A camera dolly's wheel fork turns under this housing, outdoors; 360 are needed a year. Measure from the steering axis at the underside, x outward. Two links hold it by 8 mm pins in flanged 10 mm bushes at (−47, 24) and (−49, 67) mm, between ears 35.1 mm apart. They swing ±20°, ended by two buffers on the lower link, 4.2 to 16.2 mm off centre. On the axis sit a ring encoder, 64 × 2.5 mm, at the underside; a bearing carrier and reducer of 50 mm up to 30 mm, with four M3 screws on a 44 mm circle; a motor of 38 mm up to 44 mm; a 19 × 5 mm bearing; and a fixed 6 mm cable tube with flats. Above them a 46 × 36 mm driver board must be cooled; two M2.5 screws, 19 mm to each side of the axis, hold it and the gasketed lid over it. A 4.5 mm cable enters 14 mm up. An M3 countersunk screw goes into each side at (−43, 50) mm. Steering peaks at 9 N m, cornering at 13 N m.

Encoder, reducer, motor and bearing must share one axis, so I mill the head from solid 6061 and bore all their seats from below in one clamping: 64.1, 50, 38.05 and 19.03 mm, each smaller than the last. The outside follows them as a 7-degree cone from 71 mm at the base, with 6.8 mm of wall at the reducer's top.

Over the bearing a 2 mm web has an oblong hole that keeps the cable tube from turning. The floor above, at 55 mm, is the driver board's heat sink, and the reducer's long screws start from it. The top slants by 11 degrees and rises towards the links, where the upper pivot stands higher than the head's middle.

A 33 mm wide lug, blended in with 8.5 mm radii, takes the bushes. A horn at the lower pivot lands on the buffers at full droop, and the lug's flat face meets them at full bump. An 8 mm slot parts the horn, so the cable passes to its inlet.

CAD program (build123d, mm):

```python
"""Steering head."""

import math
from functools import cache
from build123d import *

HEAD_LOW = (-47, 24)  # lower link's pivot, from the base of the head
ARM_RISE = (-2, 43)  # upper link's pivots from the lower link's
HEAD_UP = (HEAD_LOW[0] + ARM_RISE[0], HEAD_LOW[1] + ARM_RISE[1])
LEAD = 0.4  # lead-in chamfer of seats and shaft ends
SLIP = 0.05
BOND = 0.1
RETAINED = 0.03
CLEAR = {2.5: 2.9, 3: 3.4, 4: 4.5, 5: 5.5, 6: 6.6}  # clearance holes, ISO 273
CAP_ROOM = 6.4  # counterbore for the M3 cap screws of the steering drive
SINK = 2.24  # countersink of ISO 10642, in screw diameters
BEARINGS = {  # bore, outside, width, outside of the inner ring
    686: (6, 13, 5, 8.2), 688: (8, 16, 5, 10.6), 6800: (10, 19, 5, 12.9), 6801: (12, 21, 5, 14.9), 6805: (25, 37, 7, 28.8),
    71805: (25, 37, 7, 28.8)}
BUSH_D = 10
KNEE_W = 16.5
LOBE_R = 11
SILL_GROOVE = 8
HORN_R, HORN = 9, (-23.4, 1.6, 2.5)  # the head's horn, from its lower pivot; its underside lands flat on the stops
HEAD_R, HEAD_TAPER, HEAD_H, HEAD_SLANT = 35.5, 7, 64, 11
LUG_FACE, LUG_BLEND, LUG_SCREW_AT = -48, 8.5, (-43, 50)
TOE_X, TOE_H, TOE_R = -56, 2, 8
ENCODER_R = (26, 32)
ENCODER_H = 2.5
REDUCER_D = 50
REDUCER_Z = (18, 30)
REDUCER_PCD = 44
STEER_MOTOR_D, STEER_MOTOR_Z = 38, (31, 44)
HEAD_ROOM_R, HEAD_FLOOR, HEAD_SEAT = 25.4, 55, 47.5
RISER_X, RISER_D, INLET_Z = -26.5, 8, 14  # cable way; the inlet lies close under the lower pivot, and moves 3.5 each way along the link
INLET_ROOM = 8.4  # height of the tunnel in front of it
TUBE_KEYWAY = (6.2, 5.1, 1.6)
HEAD_WEB = (49.5, 51.5)
DRIVER_HOLES = 19


def polar(r, angle, about=(0, 0)):
    return (about[0] + r * math.cos(math.radians(angle)), about[1] + r * math.sin(math.radians(angle)))


def ring_of(pcd, count, start=0, about=(0, 0)):
    return [polar(pcd / 2, start + 360 * k / count, about) for k in range(count)]


def side(y=0):
    """An upright plane along x; its sketch is drawn in x and z, and it faces -y."""
    return Plane((0, y, 0), x_dir=(1, 0, 0), z_dir=(0, -1, 0))


def on_side(points, y):
    return [(x, y, z) for x, z in points]


def on_level(points, z):
    return [(x, y, z) for x, y in points]


def contour(*circles, plane=Plane.XY):
    """The outline that a string takes round circles (x, y, r), anticlockwise: r < 0 is hollow, r = 0 a corner."""
    ways = [math.atan2(b[1] - a[1], b[0] - a[0]) + math.asin((a[2] - b[2]) / math.dist(a[:2], b[:2]))
            for a, b in zip(circles, (*circles[1:], circles[0]))]
    touch = lambda c, way: (c[0] + c[2] * math.sin(way), c[1] - c[2] * math.cos(way))
    with BuildSketch(plane) as sketch:
        with BuildLine():
            for k, c in enumerate(circles):
                if c[2]:
                    sense = math.copysign(1, c[2])
                    turn = sense * (sense * (ways[k] - ways[k - 1]) % math.tau)
                    ThreePointArc(touch(c, ways[k - 1]), touch(c, ways[k - 1] + turn / 2), touch(c, ways[k]))
                Line(touch(c, ways[k]), touch(circles[(k + 1) % len(circles)], ways[k]))
        make_face()
    return sketch.sketch


def polygon(*points, plane=Plane.XY):
    with BuildSketch(plane) as sketch:
        with BuildLine():
            Polyline(*points, close=True)
        make_face()
    return sketch.sketch


def half_section(*points):
    """(radius, z) corners of a piece that is turned about z."""
    return polygon(*points, plane=Plane.XZ)


def rounded(w, h, r, plane=Plane.XY, at=((0, 0),)):
    with BuildSketch(plane) as sketch:
        with Locations(*at):
            RectangleRounded(w, h, r) if r else Rectangle(w, h)
    return sketch.sketch


def discs(d, plane=Plane.XY, at=((0, 0),), bore=0):
    with BuildSketch(plane) as sketch:
        with Locations(*at):
            Circle(d / 2)
            if bore:
                Circle(bore / 2, mode=Mode.SUBTRACT)
    return sketch.sketch


def holes(points, toward, d, depth, counterbore=None, sink=0, lead=0):
    """Holes from points on a face, with a counterbore (d, depth), a countersink's diameter or a lead-in."""
    mouth = max(sink, d + 2 * lead)
    if counterbore:
        top = [(counterbore[0] / 2, 0), (counterbore[0] / 2, counterbore[1]), (d / 2, counterbore[1])]
    else:
        top = [(mouth / 2, 0), (d / 2, (mouth - d) / 2)] if mouth > d else [(d / 2, 0)]
    cutter = Solid.revolve(half_section((0, 0), *top, (d / 2, depth), (0, depth)).face(), 360, Axis.Z)
    add([cutter.moved(Location(Plane(p, z_dir=toward))) for p in points], mode=Mode.SUBTRACT)


def between(sketch, y0, y1, mode=Mode.ADD):
    """Extrudes a sketch that lies on side() from y0 to y1."""
    extrude(sketch.moved(Pos(0, y0, 0)), amount=abs(y1 - y0), dir=(0, math.copysign(1, y1 - y0), 0), mode=mode)


def rise(sketch, z0, z1, mode=Mode.ADD):
    """Extrudes a level sketch from z0 to z1."""
    extrude(sketch.moved(Pos(0, 0, z0)), amount=abs(z1 - z0), dir=(0, 0, math.copysign(1, z1 - z0)), mode=mode)


def forward(sketch, x0, x1, mode=Mode.ADD):
    """Extrudes a sketch that lies on Plane.YZ from x0 to x1."""
    extrude(sketch.moved(Pos(x0, 0, 0)), amount=abs(x1 - x0), dir=(math.copysign(1, x1 - x0), 0, 0), mode=mode)


HEAD_SCREWS = ring_of(REDUCER_PCD, 4, 45)
DRIVER_SCREWS = ring_of(2 * DRIVER_HOLES, 2, 90)


def head_r(z):
    return HEAD_R - z * math.tan(math.radians(HEAD_TAPER))


def head_section(z):
    """The cone with its lug, blended into it."""
    r, y = head_r(z), KNEE_W + LUG_BLEND
    x = -math.sqrt((r + LUG_BLEND) ** 2 - y ** 2)
    meet = (x * r / (r + LUG_BLEND), y * r / (r + LUG_BLEND))
    with BuildSketch(Plane.XY.offset(z)) as section:
        with BuildLine():
            ThreePointArc((meet[0], -meet[1]), (r, 0), meet)
            for way in (1, -1):
                TangentArc((x, way * KNEE_W), (meet[0], way * meet[1]), tangent=(1, 0))
            Polyline((x, KNEE_W), (-70, KNEE_W), (-70, -KNEE_W), (x, -KNEE_W))
        make_face()
    return section.sketch


@cache
def make_steering_head():
    rim = lambda x: HEAD_H - x * math.tan(math.radians(HEAD_SLANT))
    up = (0, 0, 1)
    with BuildPart() as head:
        loft([head_section(z) for z in range(0, 81, 20)])
        between(contour((TOE_X, 0, 0), (40, 0, 0), (40, rim(40), 0), (-27, rim(-27), 0), (*HEAD_UP, LOBE_R), (LUG_FACE - 4, 52, -4), (LUG_FACE - 4, 36.2, -4),
                        (*HEAD_LOW, HORN_R), (LUG_FACE - 3.2, 12.5, -3.2), (LUG_FACE - 3.2, TOE_H + 3.2, -3.2), (TOE_X, TOE_H, 0), plane=side()), -40, 40, Mode.INTERSECT)
        rise(rounded(2 * TOE_R, 2 * KNEE_W, 0, at=[(TOE_X, 0)]) - rounded(4 * TOE_R, 2 * KNEE_W, TOE_R, at=[(TOE_X + 2 * TOE_R, 0)]), 0, TOE_H + 3.2, Mode.SUBTRACT)
        between(contour((*HEAD_LOW, HORN_R), (HEAD_LOW[0] + HORN[0], HEAD_LOW[1] + HORN[1], HORN[2]), plane=side()), -KNEE_W, KNEE_W)
        rise(rounded(30, SILL_GROOVE, 0, at=[(HEAD_LOW[0] - HORN_R - 15.5, 0)]), 0, HEAD_LOW[1] + HORN_R, Mode.SUBTRACT)  # the horn is forked round the cable
        forward(rounded(SILL_GROOVE, INLET_ROOM, 3.2, Plane.YZ, [(0, INLET_Z)]), LUG_FACE - 15, LUG_FACE, Mode.SUBTRACT)
        holes([(0, 0, 0)], up, 2 * ENCODER_R[1] + BOND, ENCODER_H)
        holes([(0, 0, ENCODER_H)], up, REDUCER_D, REDUCER_Z[1] - ENCODER_H, lead=LEAD)
        holes([(0, 0, REDUCER_Z[1])], up, STEER_MOTOR_D + SLIP, STEER_MOTOR_Z[1] - REDUCER_Z[1], lead=LEAD)
        holes([(0, 0, STEER_MOTOR_Z[1])], up, BEARINGS[6800][1] + RETAINED, BEARINGS[6800][2], lead=LEAD)
        holes([(0, 0, STEER_MOTOR_Z[1])], up, 15, HEAD_WEB[0] - STEER_MOTOR_Z[1])
        rise(rounded(*TUBE_KEYWAY), *HEAD_WEB, Mode.SUBTRACT)
        rise(discs(2 * HEAD_ROOM_R), HEAD_FLOOR, 80, Mode.SUBTRACT)
        rise(contour((0, 0, 3.6), (3.6 - HEAD_ROOM_R, 0, 3.6)), HEAD_WEB[1], HEAD_FLOOR, Mode.SUBTRACT)
        holes([(RISER_X, 0, 0)], up, RISER_D, HEAD_FLOOR + 5)
        holes([(-14.5, 0, HEAD_FLOOR)], (0, 0, -1), 4.5, 12)  # the motor's leads
        holes([(LUG_FACE, 0, INLET_Z)], (1, 0, 0), 6, RISER_X - LUG_FACE)
        holes(on_level(HEAD_SCREWS, HEAD_FLOOR), (0, 0, -1), CLEAR[3], HEAD_FLOOR - REDUCER_Z[1], (CAP_ROOM, HEAD_FLOOR - HEAD_SEAT))
        holes(on_level(DRIVER_SCREWS, HEAD_FLOOR), (0, 0, -1), 2.5, 7)
        for way in (1, -1):
            holes(on_side([HEAD_LOW, HEAD_UP], way * KNEE_W), (0, -way, 0), BUSH_D, KNEE_W, lead=LEAD)
            holes(on_side([LUG_SCREW_AT], way * KNEE_W), (0, -way, 0), 3, 10, sink=3 * SINK)
    return head.part


result = make_steering_head()
```
